Two small hinges join a robot's battery lid to its deck. Each is made of three equal knuckles side by side on one pin, the middle one fixed to the deck and the outer two to the lid; please design the knuckle.

Datum is the pin's axis, which runs along the seam 4 mm above the flush 6 mm sheets. The pin is an M4 screw, and the knuckles sit at 8 mm pitch along it. Each is held down by one M4 screw, 8 mm from the pin's axis, on its own side of the seam. The lid swings 139°. With the full 110 N payload on the lid's middle, a hinge carries about 28 N. Dust and wet grass get in, and nobody will oil it. That makes 1,800 knuckles a year.

An unoiled joint in dust wants a slippery plastic, so the knuckle is acetal; 1,800 equal pieces a year justify a small mould.

It is 7.7 mm wide at an 8 mm pitch, which leaves 0.3 mm between neighbours. The barrel has a 3.8 mm radius while the pin lies 4 mm up, so it clears the other sheet by 0.2 mm while the pin is centred in its holes. Their play lets the lid sink by the same 0.2 mm, so its barrels may rub on the deck as they turn; under the lid's own small weight that does no harm. With a 4.2 mm hole for the M4 pin, 1.7 mm of wall remains, ample for 28 N.

From the barrel, a lug 4 mm thick reaches out over the sheet, with a 4.2 mm screw hole 8 mm from the pin and a round end. Its underside is the only face that seats on the sheet.

The mould parts through the pin's axis, with 1° of draft both ways from there, and a slide draws the pin's hole. Nothing is handed, so one shape serves both lid and deck.

CAD program (build123d, mm):

```python
"""Hinge knuckle. The pin runs along x; the lug reaches toward +y and seats on z = -KNUCKLE_R."""

from build123d import *

KNUCKLE_W = 7.7
KNUCKLE_REACH = 8
KNUCKLE_HOLE = 4.2
KNUCKLE_R, KNUCKLE_LIFT = 4, 0.2  # the barrel clears the sheet

with BuildPart() as knuckle:
    with BuildSketch(Plane.YZ):
        Circle(KNUCKLE_R - KNUCKLE_LIFT)
        Polygon((0, 0), (0, KNUCKLE_LIFT - KNUCKLE_R), (KNUCKLE_R / 2, -KNUCKLE_R), (2 * KNUCKLE_REACH, -KNUCKLE_R), (2 * KNUCKLE_REACH, 0), align=None)
    extrude(amount=KNUCKLE_W / 2, both=True)
    with BuildSketch():  # the plan, with draft both ways from the pin
        SlotCenterToCenter(2 * KNUCKLE_REACH, KNUCKLE_W, rotation=90)
    extrude(amount=KNUCKLE_R + 1, both=True, taper=1, mode=Mode.INTERSECT)
    Cylinder(KNUCKLE_HOLE / 2, KNUCKLE_W, rotation=(0, 90, 0), mode=Mode.SUBTRACT)
    with Locations((0, KNUCKLE_REACH)):
        Hole(KNUCKLE_HOLE / 2)

result = knuckle.part
```
